An energy chain's moving end needs a support on a bridge's end bracket. Distances are along the bracket from the side of a terminal box, and outward from the bracket's face.

- The chain's end piece comes from below, centred 150 mm along and 106 out. It is 170 mm wide, with four M6 threads on 30 x 120 mm, the 120 outward.
- Next to it, the lines turn up through a bought entry plate, centred 70 along and 106 out. That needs an opening of 70 x 160 and M5 screws on 82 x 172.
- The steel bracket's face ends 122 mm along.

The chain's weight and jerks come to 300 N. Spray reaches the place. 12 a year.

This is a flat shelf that carries two bought parts side by side, so their patterns lay out most of it. It is 170 x 210 mm, starts 15 mm from the box, and is laser-cut from 9.5 mm S235, drilled in a jig and painted.

The chain's end hangs under it on four 6.6 mm holes. The opening has 10 mm corner radii and four 5.5 mm holes round it for the entry plate.

The shelf is welded to the bracket along one edge. Only about 107 mm of that edge meets the bracket, and the chain hangs beyond it. Spread over the whole weld, 300 x 106 / 1620 gives 20 MPa. But the chain hangs on the 80 mm strip beyond the opening, and its load reaches the weld through the neck between the opening's corner and the weld's end. Less a screw hole, that neck is 30 mm wide, and it lies 86 mm from the load: 300 x 86 / 454 gives 57 MPa. The twist from the offset chain, 300 N on about 50 mm, adds 21 MPa of shear, which makes 67 MPa in all. S235 yields at 235 MPa, so the thickness leaves plenty.

The part in OpenSCAD (millimetres):

```openscad
// Chain shelf. Carries the Y chain's moving end, and the plate that grips its lines.
//
// x = 180 is the terminal box's side, and y = 2364 the bracket's face; z = 0 is the
// shelf's underside, where the chain hangs.

$fn = 96;

T10 = 9.53;
T19 = 19.05;
CLEAR_5 = 5.5;
CLEAR_6 = 6.6;
BRACKET_U = 2345;
TRAY_U = 2470;
BRIDGE_BOX = [300, 210, 280];
BRIDGE_BOX_Y = BRACKET_U + T19;
SHELF_X = [195, 365];
CHAIN_END_X = 330;
CHAIN_END_SCREWS = [15, 60];  // half the spacing, in x and y
RISE_X = 240;
ENTRY_RIM = 12;
CHAIN_WINDOW = [RISE_X + 10, TRAY_U, 70, 160];  // centre, then size
WINDOW_R = 10;
eps = 0.01;

module rounded(width, height, radius) {
    offset(r = radius)
        square([width - 2 * radius, height - 2 * radius], center = true);
}

// Holes right through, at the four corners of a rectangle about the origin.
module pierce(d, half) {
    for (x = [-half[0], half[0]], y = [-half[1], half[1]])
        translate([x, y, -eps])
            cylinder(d = d, h = T10 + 2 * eps);
}

difference() {
    translate([SHELF_X[0], BRIDGE_BOX_Y, 0])
        cube([SHELF_X[1] - SHELF_X[0], BRIDGE_BOX[1], T10]);

    translate([CHAIN_WINDOW[0], CHAIN_WINDOW[1], 0]) {
        translate([0, 0, -eps])
            linear_extrude(height = T10 + 2 * eps)
                rounded(CHAIN_WINDOW[2], CHAIN_WINDOW[3], WINDOW_R);
        pierce(CLEAR_5, [(CHAIN_WINDOW[2] + ENTRY_RIM) / 2, (CHAIN_WINDOW[3] + ENTRY_RIM) / 2]);
    }

    translate([CHAIN_END_X, TRAY_U, 0])
        pierce(CLEAR_6, CHAIN_END_SCREWS);
}
```
